This spindle turns the drill or end mill in an adjustable lathe tool holder. Positions in mm from the swivel axis, minus toward the tool.
- Collet: ER25 seat to ISO 15488, mouth at -56.5, nut M32 x 1.5. A hook wrench for 40 mm holds the spindle meanwhile.
- Nose seal, bore 30: -34.5 to -30.5.
- Angular-contact bearings: 25 x 42 x 9 from -30 to -21; 15 x 28 x 7 from 21 to 28, then an M15 x 1 lock nut, 5 wide.
- Gear, bore 18 with two flats 15.5 apart: -20.5 to -11.5, shimmed against the front bearing.
- Spacer, bore 15.1, outside 20: -11.5 to 21, between the gear and the rear bearing's inner ring.
- Tail seals, bore 5: 34 to 36 and 39.5 to 42.5.
- Coolant at 20 bar enters the tail. An M8 dog-point plug behind the collet must shut it off.
- Load: 16 Nm, 5,000 rpm, 1,300 N along the tool, 700 N across it at -93.8.
- 300 a year.

Everything behind the front bearing slides on from the tail, so the diameters fall from 25 to 18, 15 and 5 mm. The 25 mm seat ends 0.2 mm inside its bearing, so the lock nut clamps gear and shim on the ring and not on the spindle.

The section at the gear's flats works hardest. The side force gives 700 x 68.3 / 50 = 956 N at the rear bearing, and 956 N x 45.7 mm = 44 Nm at the flats. Taken as a 15.5 mm round with the 8 mm plug hole, that is about 130 MPa, moderate for this steel.

A 4 mm coolant way narrows to 2.5 mm in the tail. At 5 mm the tail rubs its seals at only 1.3 m/s. The plug's dog closes on the drilled cone below its M8 thread.

The 40 mm collar has four 4 mm holes for the hook wrench. I turn the spindle from 16MnCr5, case harden it for the collet seat and seal tracks, and grind the seats.

CAD program (OpenSCAD, mm):

```openscad
// Spindle.

$fn = 96;
eps = 0.01;

SNUG = 0.006;
TIGHT = 0.01;
GAP = 0.2;  // left open so that a screw or nut clamps
EDGE = 0.5;
// lead-in for a seal or bearing: along the axis, and on the diameter
LEAD = 1;
LEAD_D = 0.7;
DRILL_POINT = 140;
PITCH = 1.25;  // M8
SPINDLE_SEAT = [18, 15.5];  // diameter, across the flats
B71905 = [25, 42, 9];  // bore, outside, width
B71902 = [15, 28, 7];
NOSE_BRG = -30;
REAR_BRG = 21;
NOSE_SEAL_D = 30;
TAIL_SEAL_D = 5;
MOUTH_D = 25;
MOUTH_Z = -56.5;
CONE_ANGLE = 8;
CONE_DEPTH = 29;
NOSE_THREAD = 32;
NOSE_RELIEF = [29.7, 2.5];  // diameter, width
COLLAR_D = 40;
COLLAR_FROM = -42.5;
COLLAR_TO = -36;
HOOK_D = 4;
HOOK_DEPTH = 4;
LOCK_RELIEF = [13.4, 1.5];
LOCK_END = 33.5;
TAIL_END = 43.5;
SPINDLE_BORE = 4;
BORE_END = 30;
TAIL_BORE = 2.5;
SPINDLE_TAP = 10;

GEAR_TOE = -11.5;  // small end of the bevel gear
GEAR_SEAT = NOSE_BRG + B71905[2] - GAP;
LOCK_Z = REAR_BRG + B71902[2];
CONE_END = MOUTH_Z + CONE_DEPTH;
HOOK_Z = (COLLAR_FROM + COLLAR_TO) / 2;

// Chamfered end of a shaft that stops at z
function shaft_end(d, z) = [[d, z - EDGE], [d - 2 * EDGE, z]];

// Outlines are lists of [diameter, z]
SPINDLE_NOSE = [
    [NOSE_THREAD - 2, MOUTH_Z],
    [NOSE_THREAD, MOUTH_Z + 1],
    [NOSE_THREAD, COLLAR_FROM - NOSE_RELIEF[1]],
    [NOSE_RELIEF[0], COLLAR_FROM - NOSE_RELIEF[1]],
    [NOSE_RELIEF[0], COLLAR_FROM],
    [COLLAR_D - 2 * EDGE, COLLAR_FROM],
    [COLLAR_D, COLLAR_FROM + EDGE]
];
SPINDLE_TAIL = [
    each shaft_end(COLLAR_D, COLLAR_TO),
    [NOSE_SEAL_D, COLLAR_TO],
    [NOSE_SEAL_D, NOSE_BRG - LEAD],
    [NOSE_SEAL_D - LEAD_D, NOSE_BRG],
    [B71905[0] + TIGHT, NOSE_BRG],
    each shaft_end(B71905[0] + TIGHT, GEAR_SEAT),
    [SPINDLE_SEAT[0] - SNUG, GEAR_SEAT],
    each shaft_end(SPINDLE_SEAT[0] - SNUG, GEAR_TOE - EDGE),
    [B71902[0], GEAR_TOE - EDGE],
    [B71902[0], LOCK_Z - 1],
    [LOCK_RELIEF[0], LOCK_Z - 1],
    [LOCK_RELIEF[0], LOCK_Z - 1 + LOCK_RELIEF[1]],
    [B71902[0], LOCK_Z - 1 + LOCK_RELIEF[1]],
    each shaft_end(B71902[0], LOCK_END),
    [TAIL_SEAL_D, LOCK_END],
    [TAIL_SEAL_D, TAIL_END - LEAD],
    [TAIL_SEAL_D - LEAD_D, TAIL_END]
];
COLLET_SEAT = [
    [MOUTH_D, MOUTH_Z - eps],
    [MOUTH_D, MOUTH_Z],
    [MOUTH_D - 2 * CONE_DEPTH * tan(CONE_ANGLE), CONE_END]
];

module solid(outline) {
    rotate_extrude()
        polygon([
            [0, outline[0][1]],
            for (p = outline) [p[0] / 2, p[1]],
            [0, outline[len(outline) - 1][1]]
        ]);
}

// Flat-bottomed hole, up from the origin
module bore(d, depth) {
    translate([0, 0, -eps])
        cylinder(d = d, h = depth + eps);
}

// Hole that ends in the drill's point
module drill(d, depth) {
    solid([[d, -eps], [d, depth], [0, depth + d / 2 / tan(DRILL_POINT / 2)]]);
}

module tap(m, pitch, thread) {
    drill(m - pitch, thread + 1.6 * pitch);
    bore(m, thread);
}

module drive_flats(seat, z0, z1) {
    for (a = [0, 180])
        rotate([0, 0, a])
            translate([(seat[1] - SNUG) / 2, -seat[0] / 2, z0])
                cube([seat[0], seat[0], z1 - z0]);
}

module spindle() {
    difference() {
        solid(concat(SPINDLE_NOSE, SPINDLE_TAIL));

        solid(COLLET_SEAT);
        translate([0, 0, MOUTH_Z])
            drill(SPINDLE_BORE, BORE_END - MOUTH_Z);
        translate([0, 0, BORE_END])
            bore(TAIL_BORE, TAIL_END - BORE_END + eps);
        translate([0, 0, CONE_END])
            tap(8, PITCH, SPINDLE_TAP);
        drive_flats(SPINDLE_SEAT, GEAR_SEAT, GEAR_TOE);
        for (a = [0 : 90 : 270])
            rotate([0, 0, a])
                translate([COLLAR_D / 2, 0, HOOK_Z])
                    rotate([0, -90, 0])
                        drill(HOOK_D, HOOK_DEPTH);
    }
}

spindle();
```
